A folding quadcopter's arm, 400,000 a year. Datum: hinge axis at ground level, x outward, mm. Its post, 5 across at z 25, tapers 1° between ears at z 25 and 33. A track below, radius 6 to 7.3, has 50° notches, 1.25 deep, 0.15 past the arm's centre line folded and 0.9 open; ribs stop a 44° lug behind the hub. It stays open against 0.1 N m. At x 48 a 2 mm shaft lifts 0.6 N at 6,500 rpm, in bushes 4 across and 2.5 long, bottoms at z 18.7 and 27.5. Its gear runs 11 from the pinion of an 8.5 x 20 motor, top at z 29, changed from below. A soft foot plugs an 8.8 bore from z 2.3 to 4.5. Covers close it at z 31.2 and 35.5. A lamp, 3 across, shines down at x 55. Leads run to the hinge.

This is one ABS moulding: an open channel, 18 mm wide with 1.9 mm walls, that ends in a pod and leg. Leads lie in from above; the motor, lower bush and screws go in from below.

The catch is part of the floor. A tongue, 18.2 x 10 x 1.9 mm, carries a 1.35 mm ridge. On the track it bends by 1.15 mm and presses with about 9 N. Leaving a notch takes about 0.13 N m, and the root sees 9 x 17 x 6 / (10 x 1.9²) = 25 MPa.

The gear centres must not depend on squeezed plastic. Four ribs, 0.1 mm proud, press the motor against a fifth that has the can's own radius over 8 mm.

Both bushes sit in one tower, against shoulders. Ribs 0.9 mm thick tie it to the pod's wall and screw bosses, so the spinning rotor does not rock it. Slits in leg and pod let cooling air through.

The model, in FreeCAD:

```python
"""Arm."""

import math
import FreeCAD as App
import Part
from FreeCAD import Vector

WALL, RIB = 1.15, 1.1
SPLIT = 33  # face of the upper ear, where the hub ends
POST_D = 5
POST_DRAFT = 1
POST_PLAY = 0.2
HUB_D = 7.4
TRACK_R, LUG_R, LUG_ANGLE, LUG_DEPTH = (6, 7.3), (3.1, 7.3), 44, 2.1  # detent track and stop lug
TONGUE_X, TONGUE_WIDTH, BUMP, BUMP_FLANK = (5.4, 23.6), 10, 1.35, 50  # 9 N on the track, and about 0.13 N m to leave a notch
ARM, ARM_WIDTH, ARM_FLOOR, ARM_WALL = 48, 18, 1.9, 1.9
ARM_BOTTOM, ARM_RIM, ARM_TOP, ARM_CHAMFER = 25.2, 31.2, 32.9, 1.15
HEEL = 3.4  # the side walls run on past the hinge and end square
POD_R = 14.2
POD_RIM = 35.5
LEG_X = 36.4
FOOT_H = 2.3
FOOT_BORE = 8.8
FOOT_GRIP = 2.2
COVER_END = LEG_X - 2.2
ARM_SCREWS, ARM_SEAT = [(27.5, s * 5.2) for s in (1, -1)], 26.5  # from below
POD_SCREW_R, POD_SCREW_ANGLE, POD_SEAT = 11.5, 42, 29  # from below
VENT_X, VENT_Y, VENT_TOP, LEG_SLOT = (40.5, 43), (7.6, 14), 23, 1.3
INTAKE_X, INTAKE_WIDTH = 59, 12  # the opening in the pod's outer end
LAMP_X = 55
LAMP_Z = 22
WIRE_WAY = 6
MODULE = 0.4
PINION_TEETH = 9
GEAR_TEETH = 46
MESH = MODULE * (PINION_TEETH + GEAR_TEETH) / 2
MOTOR_X = ARM - MESH
MOTOR_D = 8.5
MOTOR_CRUSH = 0.2
MOTOR_TOP = 29
BUSH_D, BUSH_SEAT_D, BUSH_L, BUSH_Z = 4, 3.98, 2.5, (18.7, 27.5)  # a light press, 10 MPa in the tower; each bush stands on a shoulder
SHAFT_D = 2
POD = [(FOOT_H, 5.8, 5.2, 37.4), (6, 6.25, 6.2, 38.8), (10, 6.6, 7.7, 41), (14, 6.9, 9.7, 43.5), (18, 7.15, 11.9, 45.9), (22, 7.35, 13.4, 47.4),
       (26, 7.5, 13.95, 47.9), (ARM_RIM, 7.7, POD_R, ARM)]
SMALL = (1.1, 1.6, 3, 3.1)
PILOT, CLEAR, BOSS, WELL = range(4)


def polar(r, angle, x=0.0, y=0.0):
    return x + r * math.cos(math.radians(angle)), y + r * math.sin(math.radians(angle))


def pin(at, z0, z1, d, draft=0.6):
    """A round boss or hole, d across at z0, that narrows toward z1."""
    base, way, height = Vector(*at, z0), Vector(0, 0, z1 - z0), abs(z1 - z0)
    if not draft:
        return Part.makeCylinder(d / 2, height, base, way)
    return Part.makeCone(d / 2, d / 2 - height * math.tan(math.radians(draft)), height, base, way)


def prism(corners, z0, z1, draft=0.6):
    """A rib, pad or pocket of that outline at z0, that narrows toward z1."""
    turn = sum(a[0] * b[1] - a[1] * b[0] for a, b in zip(corners, corners[1:] + corners[:1]))
    ring = [Vector(p[0], p[1], 0) for p in (corners if turn > 0 else corners[::-1])]
    lean, top = abs(z1 - z0) * math.tan(math.radians(draft)), []
    for a, b, c in zip(ring[-1:] + ring, ring, ring[1:] + ring[:1]):
        u, v = (Vector(0, 0, 1).cross(w).normalize() for w in (b - a, c - b))
        top.append(b + (u + v) * (lean / (1 + u.dot(v))) + Vector(0, 0, z1))
    ring = [p + Vector(0, 0, z0) for p in ring]
    sides = [[ring[k - 1], ring[k], top[k], top[k - 1]] for k in range(len(ring))]
    faces = [Part.Face(Part.makePolygon(f + f[:1])) for f in (ring, top, *sides)]
    return Part.makeSolid(Part.makeShell(faces))


def slab(x0, x1, y0, y1, z0, z1, draft=0.6):
    return prism([(x0, y0), (x1, y0), (x1, y1), (x0, y1)], z0, z1, draft)


def turned(shape, at, angle):
    """The shape turned about the z axis, then moved to that place."""
    return shape.rotated(Vector(0, 0, 0), Vector(0, 0, 1), angle).translated(Vector(*at, 0))


def spoke(at, angle, r0, r1, z0, z1, thick=RIB, draft=-0.6):
    """A radial rib, that thick at its free edge z0."""
    return turned(slab(r0, r1, -thick / 2, thick / 2, z0, z1, draft), at, angle)


def bar(section, x0, x1):
    """That outline in y and z, drawn along x."""
    points = [Vector(x0, y, z) for y, z in section]
    return Part.Face(Part.makePolygon(points + points[:1])).extrude(Vector(x1 - x0, 0, 0))


def smooth(rows, at):
    """The row at that place, on a curve through the rows that never overshoots them."""
    last = len(rows) - 2
    k = min(max(sum(r[0] <= at for r in rows) - 1, 0), last)
    rates = [[(v - u) / (rows[i + 1][0] - rows[i][0]) for u, v in zip(rows[i], rows[i + 1])] for i in (max(k - 1, 0), k, min(k + 1, last))]
    h = rows[k + 1][0] - rows[k][0]
    t, out = (at - rows[k][0]) / h, []
    for a, b, before, here, after in zip(rows[k], rows[k + 1], *rates):
        p, q = (2 * u * v / (u + v) if u * v > 0 else 0 for u, v in ((before, here), (here, after)))
        out.append((1 + 2 * t) * (1 - t) ** 2 * a + t * (1 - t) ** 2 * h * p + t * t * (3 - 2 * t) * b + t * t * (t - 1) * h * q)
    return out[1:]


def blend(a, b, soft):
    """The greater of the two, with a rounded change from one to the other."""
    return max(a, b) + soft * math.log1p(math.exp(-abs(a - b) / soft))


def bump():
    """The detent's ridge under the arm's tongue."""
    run = BUMP / math.tan(math.radians(BUMP_FLANK))
    section = [(0.25, -BUMP), (0.25 + run, 0), (0.25 + run, 0.5)]
    return bar([(y, ARM_BOTTOM + z) for y, z in section + [(-y, z) for y, z in section[::-1]]], TRACK_R[0] - 0.4, TRACK_R[1] + 0.4)


def pod_ring(z, leg, bowl, bowl_x):
    """A section of the pod: the leg's circle and the bowl's, blended."""
    middle, points = LEG_X + (bowl_x - LEG_X) * 0.42, []
    for angle in range(180, 540, 8):
        c, s = polar(1, angle)
        r = blend(*((x - middle) * c + math.sqrt(r * r - ((x - middle) * s) ** 2) for x, r in ((LEG_X, leg), (bowl_x, bowl))), 0.25)
        points.append(Vector(middle + r * c, r * s, z))
    curve = Part.BSplineCurve()
    curve.interpolate(Points=points, PeriodicFlag=True, Parameters=[float(k) for k in range(len(points) + 1)])
    return Part.Wire(curve.toShape())


def rim_band(rows):
    """A solid on the outline of the pod's rim, through rows of height and inset."""
    return Part.makeLoft([pod_ring(z, POD[-1][1] - inset, POD_R - inset, ARM) for z, inset in rows], True, True)


def pod(inset=0.0):
    """The leg and bowl up to the parting, or the room so far inside them, up past the rim."""
    rows = POD + [(POD_RIM + 2, POD[-1][1] + 0.1, POD_R + 0.1, ARM)]
    z0, z1, rings = FOOT_H + inset, POD_RIM + 1 if inset else ARM_RIM, []
    for z in (z0 + (z1 - z0) * k / 15 for k in range(16)):
        (leg, bowl, x), (_, wider, further) = smooth(rows, z), smooth(rows, z + 0.1)
        side, end = (math.hypot(1, rate / 0.1) for rate in (wider - bowl, wider - bowl + further - x))
        rings.append(pod_ring(z, leg - inset, bowl - inset * side, x - inset * (end - side)))
    return Part.makeLoft(rings, True, False, False, 8)


def arm_outline(inset, end, z, heel=0.0):
    r = ARM_WIDTH / 2 - inset
    corners = [(-heel, r), (end, r), (end, -r), (-heel, -r)]
    if heel:
        y = math.sqrt(r * r - heel * heel)
        corners = [(-heel, y), *corners, (-heel, -y)]
    points = [Vector(x, y, z) for x, y in corners]
    arc = Part.Arc(points[-1], Vector(-r, 0, z), points[0]).toShape()
    return Part.Wire(Part.makePolygon(points).Edges + [arc])


def arm_block(inset, end, z0, z1, heel=0.0, taper=1.5):
    """The arm's outline at z0, drawn to z1 and narrowing on all sides."""
    lean = abs(z1 - z0) * math.tan(math.radians(taper))
    narrow = arm_outline(inset + lean, end - lean, z1, heel - lean if heel else 0.0)
    return Part.makeLoft([arm_outline(inset, end, z0, heel), narrow], True, True)


POD_SCREWS = [polar(POD_SCREW_R, s * POD_SCREW_ANGLE, ARM) for s in (1, -1)]
TOWER_D, RIB_TOP, CHANNEL_END = BUSH_D + 2.2, 26, LEG_X - 4.6
STAYS, STAY_THICK = [(POD_SCREW_ANGLE, POD_SCREW_R - 1.5), (100, POD_R + 1)], 0.9  # angle and reach of the ribs that tie the tower to the screw bosses and the bowl
DATUM_LAND = 8  # the can lies along the rib that sets the mesh for this length


def arm_wells():
    """What is cored from under the arm, besides the motor's seat and the foot's bore."""
    wells = [pin(p, ARM_SEAT, ARM_BOTTOM - 1, SMALL[WELL], -1) for p in ARM_SCREWS] + [pin(p, POD_SEAT, 12, SMALL[WELL], -0.6) for p in POD_SCREWS]
    wells += [pin((0, 0), ARM_BOTTOM, SPLIT, POST_D + POST_PLAY, POST_DRAFT), pin((0, 0), ARM_BOTTOM, ARM_BOTTOM + 0.4, POST_D + POST_PLAY + 0.62, 45)]
    wells += [pin((ARM, 0), BUSH_Z[0] + 0.3, 4, BUSH_D + 0.1, -1), pin((ARM, 0), BUSH_Z[0], BUSH_Z[0] + BUSH_L, BUSH_SEAT_D, 0)]
    wells += [slab(x - 0.52, x + 0.52, s * VENT_Y[0], s * VENT_Y[1], VENT_TOP, 6, -0.6) for x in VENT_X for s in (1, -1)]
    wells += [slab(INTAKE_X, ARM + POD_R + 1, -INTAKE_WIDTH / 2, INTAKE_WIDTH / 2, ARM_RIM - 0.1, 12, -1)]
    return wells + [spoke((LEG_X, 0), a, 3.2, 8, 8, FOOT_H - 1, LEG_SLOT, -1) for a in (108, -108, 180)]


def motor_seat():
    """For an 8.5 x 20 can. It goes in from below, up to a ledge, and is pushed out through the hole in the gear cover."""
    seat, land, top, sides = (MOTOR_D - MOTOR_CRUSH) / 2, RIB_TOP - 2.8, FOOT_H + FOOT_GRIP, 20
    flats = [polar(seat / math.cos(math.pi / sides), 360 * (k + 0.5) / sides, MOTOR_X) for k in range(sides)]  # each rib's tip is a flat, drafted below its land
    bore = [pin((MOTOR_X, 0), FOOT_H - 1, top, FOOT_BORE, 0), pin((MOTOR_X, 0), FOOT_H - 0.1, FOOT_H + 0.4, FOOT_BORE + 0.8, 45)]
    strip = slab(MOTOR_X, ARM, -1, 1, FOOT_H, SPLIT, 0)  # the fifth rib has no crush: its face has the can's radius
    datum = [pin((MOTOR_X, 0), MOTOR_TOP - DATUM_LAND, z, MOTOR_D, draft).common(strip) for z, draft in ((top, -0.5), (MOTOR_TOP, 0))]
    return prism(flats, land, top, -0.55).fuse([prism(flats, land, MOTOR_TOP, 0), *datum, *bore])


floor, motor = ARM_BOTTOM + ARM_FLOOR, (MOTOR_X, 0)
ribs = [pin((ARM, 0), BUSH_Z[1] + BUSH_L - 0.3, 4, TOWER_D, -1), pin((LAMP_X, 0), LAMP_Z - 1, 8, 5.4, -1)]
ribs += [pin(p, POD_SEAT + WALL, 14, SMALL[WELL] + 2.1, -0.6) for p in POD_SCREWS]
ribs += [pin(motor, FOOT_H + FOOT_GRIP, 0, 16, 0)]
tip = (MOTOR_D - MOTOR_CRUSH) / 2 - 0.1  # four crush ribs grip the motor, and a fifth, with the ledge that it stops on, sets the mesh
ribs += [turned(prism([(tip, 0), (tip + 0.6, -0.5), (12, -0.5), (12, 0.5), (tip + 0.6, 0.5)], RIB_TOP, 0, -0.6), motor, a) for a in (90, -90, 144, -144)]
ribs += [slab(MOTOR_X + 3.2, ARM - 2.4, -0.5, 0.5, MOTOR_TOP + 1, 0, -0.55)]
ribs += [spoke((ARM, 0), s * a, TOWER_D / 2 - 0.5, reach, BUSH_Z[1], 4, STAY_THICK, -0.5) for a, reach in STAYS for s in (1, -1)]
edge = [(5, ARM_RIM), (ARM_WIDTH / 2 - 0.05, ARM_RIM), (ARM_WIDTH / 2 - 0.05, ARM_TOP - ARM_CHAMFER), (ARM_WIDTH / 2 - ARM_CHAMFER, ARM_TOP), (5, ARM_TOP)]
horns = [bar([(s * y, z) for y, z in edge], COVER_END + 0.1, MOTOR_X + 1.5) for s in (1, -1)]  # the cover's chamfers run on into the pod

arm = arm_block(0, MOTOR_X + 3, ARM_RIM, ARM_BOTTOM, HEEL)
arm = arm.fuse([pod(), rim_band([(ARM_RIM, 0.05), (POD_RIM - 0.45, 0.1), (POD_RIM, 0.45)]).fuse(horns)])
arm = arm.cut(pod(1.1))
channel = arm_block(ARM_WALL, CHANNEL_END, ARM_RIM, floor)
arm = arm.cut(channel.cut(pin((LEG_X, 0), ARM_RIM, floor, 2 * POD[-1][1] + 0.3, -1.5)))
arm = arm.cut(slab(LEG_X - 9.5, LEG_X - 4, -WIRE_WAY / 2, WIRE_WAY / 2, floor, POD_RIM + 1, -1))
room = pod(0.55)
arm = arm.fuse([s for rib in ribs for s in rib.common(room).Solids])
arm = arm.fuse([pin((0, 0), SPLIT, floor, HUB_D, -1), *(pin(p, ARM_SEAT + 1.1, floor, SMALL[WELL] + 2.1, -1) for p in ARM_SCREWS)])
arm = arm.fuse(slab(ARM_WALL - ARM_WIDTH / 2 - 0.6, -2.9, -3.2, 3.2, floor + 0.7, floor - 0.1, -1))  # ties the lug to hub and wall

# stop lug
inner, outer = ([Vector(*polar(r, 180 + s * LUG_ANGLE / 2), ARM_BOTTOM) for s in (-1, 0, 1)] for r in LUG_R)
lug = Part.Wire([
    Part.Arc(*inner).toShape(),
    Part.LineSegment(inner[2], outer[2]).toShape(),
    Part.Arc(*outer[::-1]).toShape(),
    Part.LineSegment(outer[0], inner[0]).toShape(),
])
arm = arm.fuse(Part.Face(lug).extrude(Vector(0, 0, -LUG_DEPTH)))

# the slot that frees the detent's tongue
length = TONGUE_X[1] - TONGUE_X[0]
slot = Part.makeBox(length + 1, TONGUE_WIDTH + 2, ARM_FLOOR, Vector(TONGUE_X[0] - 1, -TONGUE_WIDTH / 2 - 1, ARM_BOTTOM))
slot = slot.cut(Part.makeBox(length, TONGUE_WIDTH, ARM_FLOOR, Vector(TONGUE_X[0], -TONGUE_WIDTH / 2, ARM_BOTTOM)))
ends = [e for e in slot.Edges if e.BoundBox.ZLength > ARM_FLOOR / 2 and e.CenterOfMass.x > TONGUE_X[1] - 0.01]
arm = arm.cut(slot.makeFillet(0.45, ends))

arm = arm.fuse(bump())
arm = arm.cut(arm_wells())
arm = arm.cut(motor_seat())
arm = arm.cut([pin((ARM, 0), BUSH_Z[1], BUSH_Z[1] + BUSH_L, BUSH_SEAT_D, 0), pin((ARM, 0), BUSH_Z[1], BUSH_Z[0], SHAFT_D + 1)])
arm = arm.cut(pin((LAMP_X, 0), LAMP_Z, 8, 3.3, 1))  # for a 3 mm LED
arm = arm.cut([pin(p, ARM_BOTTOM, POD_RIM, SMALL[CLEAR], 0) for p in ARM_SCREWS + POD_SCREWS])

result = arm.removeSplitter()
Part.show(result)
```
